- Function: weatherproof housing for a 24 GHz radar antenna that turns under a drone. The radar looks out through the side and down through the floor.
- Datum: the vertical axis and the drum's upper rim.
- Base above: a 143 mm flange meets the rim. Its spigot reaches 16 mm into the drum, with an M138 x 1.5 external thread from 7 to 16 mm below the rim.
- Seal: the spigot carries an O-ring of 2 mm cord, 2 to 5 mm below the rim, in a groove 135 mm across at its bottom.
- Turning parts: they sweep a cylinder 106 mm across, down to 105 mm below the rim.
- Ground: 178 mm below the rim when parked.
- Only the drum's own weight hangs on the joint, at up to 8 g in a hard landing.
- Sun, dust, pesticide mist, hose rinsing.
- It should come off by hand for service. 15,000 a year.

Radar must pass through both wall and floor, so metal is out. ASA lets it through and lasts in sunlight. A deep cup with a slight taper is moulded from a gate in its floor.

The drum is 120 mm deep, leaving about 11 mm under the antenna and 58 mm to the ground. It narrows from 143 mm at the rim to 138 mm at the floor. The floor and the side below the thread are an even 3.7 mm thick. A 20 mm radius outside and 16.3 mm inside keep the corner even.

The radar sets this thickness. ASA, with a permittivity of about 2.8, passes 24 GHz best at half a wavelength, which is 3.7 mm; a wall of 2.2 mm would reflect about a fifth of the power, and one of 2.7 mm about a seventh.

The mouth is moulded undersize and finished on the lathe. First comes a plain bore of 138.2 mm, 8 mm deep, which squeezes the 2 mm O-ring to 1.6 mm. Behind it, 7 mm of M138 x 1.5 thread holds the drum. The chamfered mouth leads the ring in without cutting it.

The drum does not come off while the drone stands on the ground: it must drop 105 mm to clear the antenna and has 58 mm, so it is 47 mm short. For service, take the battery out and stand the drone's feet on blocks 60 mm high.

The part in CadQuery (millimetres):

```python
"""Radar drum. z counts upward from the ground, so the rim, the brief's datum, lies at z = 178."""

import cadquery as cq

RADAR_D = 143
RADAR_BOTTOM = 58
RADAR_RIM = 178
RADAR_THREAD = 138
RADAR_SEAT = 18
RADAR_PLAIN = 8
RADAR_PLAY = 0.2
RADAR_WALL = 3.7  # half a wavelength of 24 GHz in ASA


def turned(profile):
    """Revolves (radius, height) about the z axis."""
    return cq.Workplane("XZ").polyline(profile).close().revolve(360, (0, 0, 0), (0, 1, 0))


r, major, seat = RADAR_D / 2, RADAR_THREAD / 2, RADAR_RIM - RADAR_SEAT
land, plain = major + RADAR_PLAY / 2, RADAR_RIM - RADAR_PLAIN
mouth = [(land + 0.5, RADAR_RIM), (land, RADAR_RIM - 1), (land, plain), (major, plain), (major, seat)]

inside = RADAR_BOTTOM + RADAR_WALL  # the floor's upper face


def inner_r(z):
    """The side's inner radius, one wall in from the tapered outside."""
    return r - 2.5 * (RADAR_RIM - z) / (RADAR_RIM - RADAR_BOTTOM) - RADAR_WALL


drum = (
    turned([(0, RADAR_BOTTOM), (r - 2.5, RADAR_BOTTOM), (r, RADAR_RIM), (0, RADAR_RIM)])
    .faces("<Z")
    .edges()
    .fillet(20)
)
cavity = (
    turned([(0, RADAR_RIM), *mouth, (inner_r(seat), seat), (inner_r(inside), inside), (0, inside)])
    .faces("<Z")
    .edges()
    .fillet(20 - RADAR_WALL)
)

result = drum.cut(cavity)
```
